Close the top of a hollow aluminium column on a laboratory evaporator, 3,000 a year, so that spills and fingers stay out while a tilt catch still reaches through. In mm from the column's midline (x, right), its front face (y, back) and its top edge (z), the column is 158 wide and 120 deep with 12 mm bevels at the front corners, has a channel on its right side from y = 27 to 49 that reaches x = 90.5, and offers M3 threads at x = ±75, y = 19 and 105. The catch is a steel tongue at x = 28 to 40 and y = 9.1 to 12.1 that slides 5 mm to the right, its hand slider passes over the cap at z = 3.3, and fixed screw heads inside the column come up to z = -1.7; it is touched and wiped with ethanol.

The cap has 3.3 mm above the column's edge and 1.7 mm below it, so it is a plate 3 mm thick with nothing hanging underneath. Only the kerb round the catch's slot stands higher, to z = 6, and the slider must be raised to pass 0.3 mm above it. Ribs deeper than 1.7 mm over the fixed screws would strike their heads when the column is right down.

PC-ABS is moulded to the column's outline, including the side channel, whose open end it closes as well. The edges have 2° of draft, which takes only 0.1 mm off the upper face. How the plastic stands repeated ethanol wiping is to be tested.

The slot for the catch is 19 x 4.4 mm. The tongue sweeps 17 mm by 3 mm, so it has 1 mm to spare at each end and at least 0.6 mm in front and behind. A larger slot would let in more liquid. Even this one leaves 48 mm² open round the tongue, and in a flat top a spill that reached it would run into the column, which holds mains parts. So a kerb 3 mm high and 1.5 mm thick stands all round the slot. At z = 3.3 the slider would strike it, so the slider's designer is asked to raise its underside by 3 mm, to z = 6.3. The kerb doesn't stop liquid that falls on the slot from above, so the slider is also to get a roof over the tongue, back to y = 16 and from x = 19 to 49 with the catch at the left end of its travel. That reaches at least 1.5 mm past the kerb at both ends of the travel. The cap depends on both changes: without the first the slider can't pass, and without the roof liquid from above still runs into the column.

Four countersunk M3 screws go into the column's threads. Their heads lie flush, which leaves a top that wipes clean.

CAD program (CadQuery, mm):

```python
"""Top cap, its underside at z = 0; the column's front face is at y = 87 here, not at y = 0."""

import cadquery as cq


def grid(xs, ys):
    return [(x, y) for x in xs for y in ys]


WALL = 3
COLUMN_X = 79
COLUMN_FRONT = 87
COLUMN_BACK = 207
BEVEL = 12
SKIN = 2.5
CHANNEL_X = 90.5
BAND_Y = 125
PORTS = grid((-75, 75), (106, 192))  # screw ports
PLATE_Y, PLATE_T = COLUMN_FRONT + SKIN, 6  # plate inside the column that carries the catch
PLATE_BACK = PLATE_Y + PLATE_T
CATCH_Y = PLATE_BACK + 0.6
STEEL_T = 3
CATCH_TRAVEL = 5
KERB_H, KERB_T = 3, 1.5  # keeps a spill on the top out of the catch's slot; the slider must pass above it


def mirrored(half):
    """The right half of an outline, and its mirror image."""
    return half + [(-x, y) for x, y in reversed(half)]


COLUMN_POINTS = mirrored([(COLUMN_X - BEVEL, COLUMN_FRONT), (COLUMN_X, COLUMN_FRONT + BEVEL), (COLUMN_X, COLUMN_BACK)])
COLUMN_PLAN = (
    cq.Sketch()
    .polygon(COLUMN_POINTS + COLUMN_POINTS[:1])
    .vertices(">Y")
    .fillet(3)
    .reset()
    .vertices(">>Y[0] or >>Y[1]")
    .fillet(4)
    .reset()
)
CHANNEL_PLAN = cq.Sketch().rect(CHANNEL_X - COLUMN_X + SKIN, 22).vertices().fillet(2).reset()

channel = (
    cq.Workplane("XY", origin=((COLUMN_X - SKIN + CHANNEL_X) / 2, BAND_Y, 0))
    .placeSketch(CHANNEL_PLAN)
    .extrude(WALL, taper=2)
)
catch_slot = (
    cq.Workplane("XY", origin=(27, CATCH_Y - 0.6, -1))
    .box(14 + CATCH_TRAVEL, STEEL_T + 1.4, WALL + KERB_H + 2, centered=False)
)
kerb = (
    cq.Workplane("XY", origin=(27 - KERB_T, CATCH_Y - 0.6 - KERB_T, WALL))
    .rect(14 + CATCH_TRAVEL + 2 * KERB_T, STEEL_T + 1.4 + 2 * KERB_T, centered=False)
    .extrude(KERB_H, taper=2)
)

cap = (
    cq.Workplane("XY")
    .placeSketch(COLUMN_PLAN)
    .extrude(WALL, taper=2)
    .union(channel)
    .faces(">Z")
    .workplane(origin=(0, 0, WALL))
    .pushPoints(PORTS)
    .cskHole(3.4, 6.8, 90)
    .union(kerb)  # after the screw holes, which start from the highest face
    .cut(catch_slot)
)

result = cap
```
